The gold rear half of a robot's barrel torso, 1,500 a year, closes the body indoors, comes off for service and takes a 30 N push. With x to the rear and z up from the floor under the robot's centre, it meets the chest at x 0; side panels at y ±162, whose lips stand 4.4 mm inside an oval reaching 122 back from z 141 to 564; a skirt narrowing from radius 165 at z 130 through 154 at z 154 to 142 at z 190; and a shoulder cover whose seam crosses the back near z 500. Frame brackets offer M4 threads at x 104, y ±134, z 245 and 345, and a back pack has bosses ending at x 165, y ±70, z 262 and 440, with a switch, jack and sonar between y -32 and 36 at z 384 whose leads come through.

This large painted skin with bosses on both faces is moulded in ABS with a 3 mm wall and drawn straight to the rear. The torso's curve has 1° of lean at the chest seam to let it go. The seams to chest, skirt and shoulder cover are 0.5 mm. It is deepest, 172 mm, at z 300.

- Four wells run in to the brackets, about 25 mm deep and 8.4 mm wide at the floor. An M4 button head, 7.6 mm across, goes in from outside, so the shell comes off without opening anything else.
- Four hollow seats rise to x 165 under the back pack. Its screws are driven from inside and stay hidden.
- A round opening about 85 mm across passes the switch, jack and sonar with their plugs.

The mould shuts off at under 1° in places, which will need care against wear.

Two upright ribs stiffen each lower corner from inside. Between skirt and side panel the skin tapers from about 9 mm wide at x 50 to 1 to 2 mm at the chest seam. At x 20 it is about 3 mm wide and 3.6 mm high, and without ribs 30 N on the tip would make 6 × 30 × 20 / (3 × 3.6²) = 93 MPa there, against the 40 MPa or so that ABS bears.

- The outer rib starts at the chest seam, 2 mm thick, and follows the side edge. At x 20 it makes the corner 18 mm high and 2.3 mm thick, which brings the stress down to 6 × 30 × 20 / (2.3 × 18²) = 5 MPa. Its top is at z 160, under the panel's lip, which starts at z 165, so it runs into the wall at x 70. The skin is only 22 mm wide along its slope there, and about 0.8 of the push's moment bends it flatwise: 6 × 30 × 70 × 0.8 / (22 × 3²) = 51 MPa, still too much.
- The inner rib therefore carries on from x 45 to x 96, with its top at z 175. Where it ends the skin is 48 mm wide and bears 6 × 30 × 96 × 0.8 / (48 × 3²) = 32 MPa. It is 1.2 mm thick at its front and stands at y ±154.5, clear of the lip, which reaches in to y ±156.5.

Both ribs thicken rearward at 0.5° on each side, and keep the 0.5 mm seam to the skirt. Their tops are still level along the draw. Before the mould is made they should fall toward the front at 0.5°, which takes only 0.6 mm off the outer rib at the chest seam. The outer one ends slightly thicker than the wall, so a faint sink mark may show there beside the side panel.

CAD program (build123d, mm):

```python
"""Back shell."""

import math
from functools import cache
from build123d import *

WALL = 3
SEAM, DRAFT = 0.5, 1
CLEAR = {2.9: 3.4, 3: 3.4, 3.5: 4, 4: 4.5, 6: 6.6}
SHEET = 2
SKIRT = [(197.5, 59), (194.5, 78), (186.5, 97), (176, 113), (165, 130), (154, 154), (142, 190)]  # radius, height
TORSO_MID = 300  # height at which the torso is deepest
TORSO = [
    (0, 177, 172, 118, 597, 4.4, 3.2),
    (40, 173, 168, 118, 596, 4.25, 3.2),
    (78, 160, 157, 119, 593, 3.9, 3.1),
    (106, 146, 143, 121, 588, 3.45, 3.0),
    (128, 136, 134, 125, 582, 3.05, 3.0),
    (144, 131, 130, 130, 576, 2.85, 2.9),
    (155, 127, 127, 136, 570, 2.75, 2.8),
    (161.5, 122, 122, 141, 564, 2.7, 2.8),
]
SADDLE_APEX, SADDLE_Z, SADDLE_X, SADDLE_Y = 250, 600, 232, 164  # the shoulder seam lies on an oval cone
PORT_Z = 384
PACK_SCREWS, PACK_SEAT = [(y, z) for z in (262, 440) for y in (-70, 70)], 165
SHELL_SCREW_Y = 134
BACK_SCREW_Z = (245, 345)
POST_X = 102
BRACKET_X = POST_X + SHEET + 0.1
CORNER_RIBS = [(0, 159.8, 2, 160), (45, 154.5, 1.2, 175)]  # front end, y, thickness at the front, top; under and beside the panel's lip


def tan(angle):
    return math.tan(math.radians(angle))


def frustum(plane, d, length, draft=DRAFT):
    """A cone that starts d across on the plane and widens along its normal."""
    return Solid.make_cone(d / 2, d / 2 + length * tan(draft), length, plane)


def oval(y, front, back, low, high, upper, lower, mid=TORSO_MID, lean=tan(DRAFT)):
    """A full oval in the plane at y, as a front and a back curve. Fullness 2 is an ellipse; lean is the draft at x = 0."""
    halves = []
    for depth in (-front, back):
        points = []
        for k in range(17):
            s, c = math.sin(k * math.pi / 16), math.cos(k * math.pi / 16)
            n, height = (upper, high - mid) if c > 0 else (lower, mid - low)
            full = (abs(s) ** n + abs(c) ** n) ** (1 / n)
            points.append(Vector(depth * s / full, y, mid + (height - lean * abs(depth) * s / full) * c / full))
        ways = [Vector(way * depth, 0, -lean * abs(depth)) * (math.pi / 16) for way in (1, -1)]
        halves.append(Edge.make_spline(points, ways, parameters=list(range(17)), scale=False))
    return Wire(halves)


def plan_oval(z, half, down, up, upper, lower, lean=0):
    """The same oval, lying flat at the height z."""
    return oval(z, half, half, -up, down, lower, upper, 0, lean).rotate(Axis.X, 90)


def skirt_section(inset, low, high):
    """Half a section through all that lies within the skirt's skin, between two heights."""
    curve = Edge.make_spline([Vector(*p) for p in [(198.2, 50), *SKIRT, (139, 200)]])
    points = [curve.position_at(k / 16) + curve.tangent_at(k / 16).rotate(Axis.Z, 90) * inset for k in range(17)]
    with BuildSketch(mode=Mode.PRIVATE) as section:
        with BuildLine():
            Spline(points)
            Polyline(points[0], (0, points[0].Y), (0, points[-1].Y), points[-1])
        make_face()
        with Locations((0, (low + high) / 2)):
            Rectangle(500, high - low, mode=Mode.INTERSECT)
    return section.sketch


@cache
def skirt_body(inset=0, past=0):
    with BuildPart() as body:
        with BuildSketch(Plane.XZ):
            add(skirt_section(inset, SKIRT[0][1] - past, SKIRT[-1][1] + past))
        revolve(axis=Axis.Z)
    return body.part


@cache
def torso_body(inset=0):
    """The torso from one side panel to the other; with an inset, the room inside it."""
    rows = []
    for k, (y, front, back, low, high, upper, lower) in enumerate(TORSO):
        a, b = TORSO[abs(k - 1)], TORSO[min(k + 1, len(TORSO) - 1)]
        step = [inset * math.hypot(1, (b[i] - a[i]) / (b[0] - a[0] or 1)) for i in range(1, 5)]
        past = 0.5 if inset and b is TORSO[k] else 0
        rows.append((y + past, front - step[0], back - step[1], low + step[2], high - step[3], upper, lower))
    return Solid.make_loft([oval(-r[0], *r[1:]) for r in rows[:0:-1]] + [oval(*r) for r in rows])


def saddle_oval(z, grow=0):
    share = (z - SADDLE_APEX) / (SADDLE_Z - SADDLE_APEX)
    return plan_oval(z, SADDLE_X * share + grow, SADDLE_Y * share + grow, SADDLE_Y * share + grow, 3.3, 3.3, tan(DRAFT))


def saddle(grow=0):
    """All that lies above the seam between shoulder cover and torso."""
    return Solid.make_loft([saddle_oval(z, grow) for z in (460, 620)], True)


def torso_half(way, outside, room):
    """The chest (-1) or the back (1): the skin between the skirt, the side panels and the shoulder cover."""
    with BuildPart() as half:
        add(outside)
        with Locations((way * (150 + SEAM / 2), 0, 350)):
            Box(300, 400, 600, mode=Mode.INTERSECT)
        add(room, mode=Mode.SUBTRACT)
        add(saddle(SEAM), mode=Mode.SUBTRACT)
        add(skirt_body(-SEAM, 5), mode=Mode.SUBTRACT)
    return half.part


def corner_rib(side, front, y, t, top):
    """It stiffens the narrow skin between skirt and side panel, and grows thicker toward the rear."""
    rear = 120  # behind the skin's inner face
    grow = (rear - front) * tan(0.5)
    with BuildPart() as rib:
        with BuildSketch():
            Polygon(*[(x, side * (y + half)) for x, half in ((front, -t / 2), (rear, -t / 2 - grow), (rear, t / 2 + grow), (front, t / 2))], align=None)
        extrude(amount=top, both=True)
    return rib.part


ribs = [corner_rib(s, *r) for s in (-1, 1) for r in CORNER_RIBS]
wells = [Plane((BRACKET_X, s * SHELL_SCREW_Y, z), z_dir=(1, 0, 0)) for s in (-1, 1) for z in BACK_SCREW_Z]
seats = [Plane((PACK_SEAT, y, z), z_dir=(-1, 0, 0)) for y, z in PACK_SCREWS]  # for the back pack
outside = torso_body().fuse(*[frustum(s, 14, 25, 3) for s in seats])
room = torso_body(WALL).fuse(*[frustum(s.offset(WALL), 9, 25, 3) for s in seats])
with BuildPart() as back:
    add(torso_half(1, outside, room.cut(*[frustum(w, 13.4, 50, 0.6) for w in wells], *ribs)))
    add([frustum(w.offset(WALL), 8.4, 40, 0.6) for w in wells], mode=Mode.SUBTRACT)
    with Locations(wells):
        Cylinder(CLEAR[4] / 2, 10, mode=Mode.SUBTRACT)
    with Locations(seats):
        Cylinder(CLEAR[2.9] / 2, 10, mode=Mode.SUBTRACT)
    # opening behind the switch and the jack
    add(frustum(Plane((150, 0, PORT_Z), z_dir=(1, 0, 0)), 84, 40, 2), mode=Mode.SUBTRACT)

result = back.part
```
